Each small air cylinder leaves the factory with its type and pressure limit marked on one wide face, for dealers and fitters to read.

- Surface: flat, hard-anodised aluminium, 61 mm long.
- Free strip: 18.7 mm wide between two switch grooves. Counting from the front face, screw recesses take up the first 14.5 mm.
- The marking must leave the grooves and recesses open.
- The face may lie close to other machine parts, so the marking should stand out less than 0.2 mm.
- Indoor use, with traces of grease from handling.
- 4,000 a year.

Self-adhesive polyester film suits a flat anodised face and stands up to grease better than paper. It is cut from tape on a steel-rule die, which needs only a plain outline.

I make it 35 × 9 mm. The free area is 18.7 mm wide and 46.5 mm long, so a label placed a little off centre still covers no groove or recess. The film is 0.1 mm thick, half of what is allowed. The corners have a 0.5 mm radius, because a sharp corner is the first place to catch and peel.

CAD program (FreeCAD, mm):

```python
"""Label."""

import FreeCAD as App
import Part
from FreeCAD import Vector

LABEL_L = 35
LABEL_W = 9
LABEL_T = 0.1
LABEL_R = 0.5

label = Part.makeBox(LABEL_L, LABEL_W, LABEL_T, Vector(-LABEL_L / 2, -LABEL_W / 2, 0))
corners = [
    e for e in label.Edges
    if abs(e.Vertexes[0].X - e.Vertexes[1].X) < 1e-6
    and abs(e.Vertexes[0].Y - e.Vertexes[1].Y) < 1e-6
]
label = label.makeFillet(LABEL_R, corners)

result = label
Part.show(result)
```
